Turning this screw closes and opens a bench vise over 62 mm of travel. From the thrust face under its head, it passes a 15 x 21 x 1 mm washer, a 14.5 mm bore in the moving jaw and a second washer ending at 43.5 mm, where a DIN 6799 size 10 clip, 1.2 mm thick, pulls the jaw back; it then enters a Tr 14 x 3 nut, 24 mm long, whose mouth is 80.5 mm away when closed and 142.5 mm when open. A 9 mm rod slides through the head and turns it with 15 N m from a 150 N hand, giving 5.4 kN of pull in greasy, dusty use, and 20,000 screws are needed each year.

The load is pull and twist, with some bending from the hand, so carbon steel C45 is enough. The 21 x 28 mm head is upset cold, because turning it from solid would cut away over half the bar along the shank.

The shank is 166 mm long, so it still fills the nut up to its rear chamfer at full opening. The 90 mm of thread covers the travel plus the nut's length, and a 10.4 mm relief gives the thread tool its run-out.

The clip's groove starts at 43.8 mm, leaving 0.3 mm of end play. At 10 mm across it is the weakest section: 5.4 kN gives 69 MPa and the thread's 7.9 N m gives 40 MPa of shear, about 98 MPa combined before the hand's bending.

The cross hole is 9.4 mm, 18 mm from the thrust face, with 5.8 mm of steel each side. Chrome protects the head and shank. The thread is masked and runs in grease.

CAD program (CadQuery, mm):

```python
"""Lead screw. The head's thrust face lies on z = 0, and the shank points to +z."""

import math
import cadquery as cq

HEAD_SEAT = 56.5
CLIP_SEAT = 14
SCREW_D, PITCH, THREAD_ANGLE, SCREW_ROOT_D, SCREW_ROOT_W = 14, 3, 30, 10.5, 1.1  # ISO 2904 Tr 14 x 3, the coarsest pitch of a stock tap
THRUST_T = 1
HEAD_D, HEAD_L, HANDLE_AT = 21, 28, 18
HEAD_EDGE, UNDER_EDGE = 2, 0.5  # radii on headed pieces
SCREW_L = 166
THREAD_L = 90
RELIEF_D = 10.4
RELIEF_L = 6
CLIP_GROOVE_D = 10
CLIP_GROOVE_W = 1.25
END_PLAY = 0.3
GROOVE_AT = HEAD_SEAT - CLIP_SEAT + THRUST_T + END_PLAY
HANDLE_D = 9
HANDLE_PLAY = 0.4


def cap(d, length, radius):
    """A cold-headed end on z = 0."""
    return (
        cq.Workplane("XY")
        .circle(d / 2)
        .extrude(length)
        .edges(">Z")
        .fillet(radius)
        .edges("<Z")
        .fillet(UNDER_EDGE)
    )


def thread_turn():
    """One right-hand turn of the lead screw's groove, about z."""
    root, mouth = SCREW_ROOT_D / 2, SCREW_D / 2 + 0.5
    mouth_w = SCREW_ROOT_W + 2 * (mouth - root) * math.tan(math.radians(THREAD_ANGLE / 2))
    return (
        cq.Workplane("XZ")
        .polyline([(root, -SCREW_ROOT_W / 2), (mouth, -mouth_w / 2), (mouth, mouth_w / 2), (root, SCREW_ROOT_W / 2)])
        .close()
        .sweep(cq.Wire.makeHelix(PITCH, PITCH, root), isFrenet=True)
    )


turn = thread_turn()
head = cap(HEAD_D, HEAD_L, HEAD_EDGE).rotate((0, 0, 0), (1, 0, 0), 180)
shank = cq.Workplane("XY").circle(SCREW_D / 2).extrude(SCREW_L).edges(">Z").chamfer(PITCH / 2)
grooves = (
    cq.Workplane("XZ")
    .moveTo(CLIP_GROOVE_D / 2, GROOVE_AT)
    .rect(SCREW_D, CLIP_GROOVE_W, centered=False)
    .moveTo(RELIEF_D / 2, SCREW_L - THREAD_L - RELIEF_L)  # thread relief
    .rect(SCREW_D, RELIEF_L, centered=False)
    .revolve(360, (0, 0, 0), (0, 1, 0))
)
screw = head.union(shank).cut(grooves)
for k in range(math.ceil(THREAD_L / PITCH) + 1):
    screw = screw.cut(turn.translate((0, 0, SCREW_L - (k + 0.5) * PITCH)), clean=False)
handle_hole = (
    cq.Workplane("YZ")
    .center(0, -HANDLE_AT)
    .circle((HANDLE_D + HANDLE_PLAY) / 2)
    .extrude(HEAD_D, both=True)
)

result = screw.cut(handle_hole)
```
